- A pair of these, turning in opposite senses at 16 rpm, pinches the cork of the lowest shuttle in a stack and draws it down. This is the gripping part only.
- Datum: the shaft's axis. The cork's centreline passes 50 mm away.
- Cork: 25 to 28 mm across. It must come down by at least 20 mm, then be let go.
- It is carried by a nylon hub, already designed: 10 mm wide, rounded to 5.5 mm radius behind the axis, widening slightly toward the cork and cut off 18 mm from the axis.
- Torque for the pair: 0.3 N m. In a jam the grip should slip before it harms the cork.
- Feathers pass close by, so no sharp edges toward the cork.
- Sixty thousand a year.

The grip has to suit corks that differ by 3 mm, so it must be soft over a long travel. A band of TPE, about 2.5 mm thick, is moulded round the nylon hub. Beyond the hub's end it is hollow, so the nose flattens like a loop instead of being squeezed solid. I expect it to give 5 mm at 9 N, to be tested.

The nose is 10 mm in radius, centred 32 mm out, so it reaches 42 mm and would pass 8 mm from the cork's centreline. That is 4.5 to 6 mm inside the cork's surface. On a 26 mm cork it bears for 2 × acos(27/32) = 65° of each turn, while its centre sinks by 34 mm, against the 20 mm needed.

Squeezed by 5 mm, the nose meets the cork 37 mm from the axis. With a friction of 0.4, the pair then needs 2 × 9 × 0.4 × 0.037 = 0.27 N m. Beyond that the nose slips on the cork. The heel is a plain 8 mm radius, and the gate lies there, away from the gripping face.

Left square, the two rims of the gripping face would be sharp edges toward the cork, and feathers could catch on them. Both are therefore rounded to 1 mm, all the way round the band. That leaves 8 mm of the 10 mm width to bear on the cork, and 1.3 mm of the nose's 2.3 mm wall flat at each rim.

The part in build123d (millimetres):

```python
"""Flipper. A soft band, moulded round the hub. Its hollow nose gives 5 at 9 N, pinches the lowest cork and draws it down."""

import math
from build123d import *

DRAFT = 0.7
FLIPPER_WIDE, FLIPPER_EDGE = 10, 1  # both rims are rounded, so that no feather catches
HEEL_R, NOSE_R, NOSE_OUT, BAND, HUB_END = 8, 10, 32, 2.5, 18  # the noses bear on a cork for 65 degrees and roll it down by 40, twice what the widest skirt needs


def sin(angle):
    return math.sin(math.radians(angle))


def cos(angle):
    return math.cos(math.radians(angle))


def tan(angle):
    return math.tan(math.radians(angle))


def polar(start, reach, angle):
    return start[0] + reach * cos(angle), start[1] + reach * sin(angle)


def slab(x0, x1, y0, y1, z0, z1, draft=DRAFT):
    """A block of that outline at z0, which narrows toward z1; a negative draft widens it."""
    lean = abs(z1 - z0) * tan(draft)
    (x0, x1), (y0, y1) = sorted((x0, x1)), sorted((y0, y1))
    ends = [[Vector(x, y, z) for x, y in ((x0 + k, y0 + k), (x1 - k, y0 + k), (x1 - k, y1 - k), (x0 + k, y1 - k))] for z, k in ((z0, 0), (z1, lean))]
    sides = [[ends[0][i - 1], ends[0][i], ends[1][i], ends[1][i - 1]] for i in range(4)]
    return Solid(Shell([Face(Wire.make_polygon(corners)) for corners in ends + sides])).fix()


def drawn(sketch, z0, z1, draft=DRAFT):
    """A sketch's outline at z0, drawn out to z1 with draft."""
    face, up = sketch.faces()[0], (0, 0, abs(z1 - z0))
    face = face if face.normal_at().Z > 0 else -face
    body = Solid.extrude_taper(face, up, draft) if draft else Solid.extrude(face, up)
    return Pos(0, 0, z0) * (body if body.center().Z * (z1 - z0) > 0 else body.mirror(Plane.XY))


def lobe(inset):
    """A flipper's outline, with its nose along +x."""
    heel, nose, turn = HEEL_R - inset, NOSE_R - inset, 90 + math.degrees(math.asin((NOSE_R - HEEL_R) / NOSE_OUT))
    with BuildSketch() as outline:
        with BuildLine():
            back, front = [polar((0, 0), heel, s * turn) for s in (1, -1)], [polar((NOSE_OUT, 0), nose, s * turn) for s in (1, -1)]
            ThreePointArc(back[0], (-heel, 0), back[1])
            ThreePointArc(front[0], (NOSE_OUT + nose, 0), front[1])
            for ends in zip(back, front):
                Line(*ends)
        make_face()
    return outline.sketch


half = FLIPPER_WIDE / 2
with BuildPart() as flipper:
    add([drawn(lobe(0), 0, s * half, 1) for s in (1, -1)])
    fillet(flipper.edges().group_by(Axis.Z)[0] + flipper.edges().group_by(Axis.Z)[-1], FLIPPER_EDGE)
    add([drawn(lobe(BAND), 0, s * half, 1) & slab(-20, HUB_END, -20, 20, 0, s * half, 1) for s in (1, -1)], mode=Mode.SUBTRACT)
    add([drawn(lobe(BAND - half * tan(1)), s * half, 0, 1) & slab(HUB_END, 60, -20, 20, 0, s * half, -1) for s in (1, -1)], mode=Mode.SUBTRACT)

result = flipper.part
```
